- Sheet of the core that carries a servo motor's magnets and passes their torque to the shaft. Datum: the shaft's axis; mm.
- Two half stacks of 40 sheets, 20 long each, turned 3 degrees apart. Each must hold together before it is pressed on. They meet with the hollow sides of their dimples.
- A balance ring lies on each outer end of the core. Its five 2.5 holes at radius 15.5 clear the last sheet's dimples, which stand 0.25 proud.
- Shaft seat: 22.06 over its knurl.
- Ten magnets round each half, 36 degrees apart, 11 wide, flat underneath. They are 3 thick in the middle and 2 at the edges, and are bonded on.
- A wrap round the magnets has an inner radius of 22.25, which their crowns just touch.
- 7.17 N m peak on the whole core; 5000 rpm.
- Four million a year.

The magnets have flat undersides, so the sheet is ten-sided. Its flats lie 22.25 - 3 = 19.25 from the axis, which brings the crowns up to the wrap.

A low rib between each two flats sets the magnets' spacing while the adhesive cures and backs them against torque. The seat between ribs is 11.1 wide, 0.1 more than the magnet. The ribs rise 1.2, below the magnets' 2 mm edges, and stay about 1 clear of the wrap.

The bore is 22.00, a press fit of 0.06 on the shaft's knurl. That leaves 8.25 of steel under each magnet to lead its flux to the next pole.

Five dimples at radius 15.5, 1.5 across and 0.25 deep, lock the sheets together. They lie well inside the steel, 3 from the flats. The strip is M400-50A, 0.5 thick, and a progressive die makes bore, dimples and outline.

The part in OpenSCAD (millimetres):

```openscad
// Rotor lamination. Ten flats for the magnets, with a low rib between each two.

$fn = 96;

STATOR_BORE = 46;
SHEET = 0.5;  // laminations
INTERLOCK_D = 1.5;
INTERLOCK_H = 0.25;
POLES = 10;
AIR_GAP = 0.5;
WRAP_T = 0.25;
MAGNET_W = 11;
MAGNET_T = 3;
MAGNET_RIB_H = 1.2;
ROTOR_D = STATOR_BORE - 2 * AIR_GAP;
CORE_FLAT = ROTOR_D / 2 - WRAP_T - MAGNET_T;
CORE_BORE = 22;
ROTOR_INTERLOCK_R = 15.5;
eps = 0.01;

seat = MAGNET_W / 2 + 0.05;
flat = [
    [CORE_FLAT + MAGNET_RIB_H, -seat],
    [CORE_FLAT, -seat],
    [CORE_FLAT, seat],
    [CORE_FLAT + MAGNET_RIB_H, seat]
];

function turn(p, a) = [p.x * cos(a) - p.y * sin(a), p.x * sin(a) + p.y * cos(a)];

module outline() {
    difference() {
        polygon([for (k = [0 : POLES - 1], p = flat) turn(p, k * 360 / POLES)]);
        circle(d = CORE_BORE);
    }
}

module interlocks(h) {
    n = floor(POLES / 2);
    for (k = [0 : n - 1])
        rotate([0, 0, k * 360 / n])
            translate([ROTOR_INTERLOCK_R, 0, 0])
                cylinder(d = INTERLOCK_D, h = h);
}

difference() {
    union() {
        linear_extrude(SHEET) outline();
        translate([0, 0, SHEET - eps]) interlocks(INTERLOCK_H + eps);
    }
    translate([0, 0, -eps]) interlocks(INTERLOCK_H + eps);
}
```
